On top of an outdoor robot, a small box holds a radio with its aerial inside. Your part is the lid, and the signal must get out through it.

The box is 90 × 65 outside with 10 mm corners and 3 mm walls. From its centre, M3 inserts sit at (±37, ±24.5), in 13 mm bosses level with the rim. A 3 mm foam gasket lies on rim and bosses, with a 7 mm hole round each insert; it should be squeezed to 2 and no further. Rain should drip off clear of the joint.

People will put a hand on it: allow 100 N, spread over the palm. Screw heads mustn't catch a sleeve. No mould is to be bought for the 50 we make a year.

Metal would shut the radio in, and a mould is ruled out, so the lid is printed in PA12 powder and dyed black.

It is 93 × 68 mm, which overhangs the box by 1.5 mm all round and drips clear of the gasket. The top edge is rounded by 2 mm. Thickness is 6 mm at the ends, where the countersunk M3 heads, 1.9 mm deep, lie flush. Between the screws a hollow of 60 × 59 mm leaves a 3 mm skin. The foam is too soft to hold the lid's edges, so under a palm the lid bends between its stops, 74 mm apart. 100 N gives 100 × 74 / 8 = 925 N mm. Across the hollow, the skin and the two 4.5 mm edges beside it have a section modulus of about 93 mm³, so the stress is about 10 MPa, under a quarter of printed PA12's 45 MPa. With a modulus of 1700 MPa the long sides sag by 0.8 mm at most, and squeeze the foam there beyond its 2 mm for as long as the hand presses. As drawn, the lid therefore misses the need to squeeze the foam no further than 2 mm. It must get two ribs under the skin, 3 mm thick, 12 mm deep and 58 mm long, 1 mm inside the box's long walls and clear of the bosses. They raise the second moment of area from about 390 to 4000 mm⁴, and cut the sag to about 0.1 mm.

Four stops, 7 mm in diameter and 2 mm long, reach through the gasket's holes on to the bosses. With no hand on the lid they fix the foam's squeeze at a third, and the screws pass through them, so tightening doesn't bend the lid.

CAD program (CadQuery, mm):

```python
"""Radio lid."""

import cadquery as cq

FOAM_GAP = 2
RADIO_BOX = ((0, 265), (90, 65, 62))
BOX_WALL = 3
LID_T = 6
LID_STOP = 7
CLEARANCE = {3: 3.4, 4: 4.5, 5: 5.5, 6: 6.6, 8: 9}


def corners(x, y, centre=(0, 0)):
    return [(centre[0] + i * x, centre[1] + j * y) for i in (-1, 1) for j in (-1, 1)]


def block(width, length, z0, z1, r):
    return (
        cq.Workplane("XY", origin=(0, 0, z0))
        .rect(width, length)
        .extrude(z1 - z0)
        .edges("|Z")
        .fillet(r)
    )


def lid_screws(box):
    return corners(box[1][0] / 2 - 8, box[1][1] / 2 - 8)


box = RADIO_BOX

width, length, _ = box[1]
lid = (
    block(width + 3, length + 3, 0, LID_T, r=11.5)
    .faces(">Z")
    .edges()
    .fillet(2)
    .cut(block(width - 30, length - 2 * BOX_WALL, 0, LID_T - BOX_WALL, r=3))
)
stops = (
    cq.Workplane("XY")
    .pushPoints(lid_screws(box))
    .circle(LID_STOP / 2)
    .extrude(-FOAM_GAP)
)
lid = (
    lid.union(stops)
    .faces(">Z")
    .workplane(origin=(0, 0, LID_T))
    .pushPoints(lid_screws(box))
    .cskHole(CLEARANCE[3], 2 * 1.12 * 3, 90)
)

result = lid
```
